Strips under a pool cleaner sweep dirt toward a suction slot beside them.

- Each strip sits in a groove in the cleaner's underside: 59.4 mm long, 4.2 mm wide at the mouth and 3.9 mm at its end. The mouth is 10 mm above the pool floor, the end 23 mm.
- The cleaner leans as it travels, which brings the floor up to 1.3 mm nearer. The strip should still clear a flat floor.
- Grit and leaf pieces 4 mm wide must get past it to the slot.
- The cleaner pushes with only 1.3 N. Two strips in line, bent 3 mm at their tips, may resist with 0.5 N at most.
- It lives in chlorinated water, must not scratch a vinyl liner, and goes in without tools or glue.
- 320,000 a year.

Low push force decides this part: the strip has to fold easily, so it is moulded in soft TPE. Four fingers, 0.6 mm thick and 8 mm long, hang from a solid back. With a modulus of about 12 MPa, two strips in line resist with 3 × 12 × 1.6 / 8³ = 0.11 N per millimetre, or 0.34 N at 3 mm. Fingers 0.8 mm thick would take 0.8 N, more than the 0.5 N allowed.

Gaps of 5 mm between the fingers let the grit through. The tips end 2 mm above the floor, which leaves 0.7 mm when the cleaner leans.

The back is 3.8 mm wide, slightly less than the groove, and has two barbs of 0.35 mm on each side, which alone grip. They slope toward the groove's end, so the strip resists being pulled out. Its top edge is bevelled to find the groove. The section is constant apart from the gaps, so a simple two-part mould forms it flat.

The strip is pushed home by hand. The groove squeezes the barbs by about 4.5% on average, which at 12 MPa over 2.3 × 59.4 mm presses some 75 N on each wall; with a friction of 0.5 on both walls the push is about 75 N for the whole strip. A thumb that works it in from one end, 20 mm at a time, needs about 25 N. The back starts at the groove's mouth, where the thumb reaches it. A back 4.3 mm wide that started 3 mm inside the groove would be squeezed by about 6% over 8 × 59.4 mm: it would take some 350 N, where no thumb reaches.

The part in OpenSCAD (millimetres):

```openscad
// Strip of four thin fingers with gaps for the dirt; two strips in line fold under 0.11 N a millimetre.
// Two barbs a side hold its slacker back in the groove in the cleaner's underside.

$fn = 96;

BRUSH_L = 59.4;
BRUSH_T = 4.2;
BRUSH_TOP = 23;
BRUSH_TIP = 2;
FINGERS = 4;
FINGER_GAP = 5;
FINGER_T = 0.6;
FINGER_ROOT = 10;  // the root lies at the groove's mouth, in a thumb's reach

back = BRUSH_T / 2 - 0.2;
blade = FINGER_T / 2;
pitch = (BRUSH_L + FINGER_GAP) / FINGERS;

module profile() {
    barbs = [
        for (z = [FINGER_ROOT + 2, FINGER_ROOT + 6])
            each [[back, z], [back + 0.35, z], [back, z + 2]]
    ];
    side = [
        [blade, BRUSH_TIP],
        [blade, FINGER_ROOT],
        [back, FINGER_ROOT + 1],
        each barbs,
        [back, BRUSH_TOP - 1],
        [1.2, BRUSH_TOP]
    ];
    polygon([
        each side,
        for (i = [len(side) - 1 : -1 : 0]) [-side[i][0], side[i][1]]
    ]);
}

module brush() {
    difference() {
        rotate([90, 0, 0])
            linear_extrude(BRUSH_L, center = true)
                profile();
        for (k = [1 : FINGERS - 1])
            translate([-3, (k - FINGERS / 2) * pitch - FINGER_GAP / 2, 0])
                cube([6, FINGER_GAP, FINGER_ROOT]);
    }
}

brush();
```
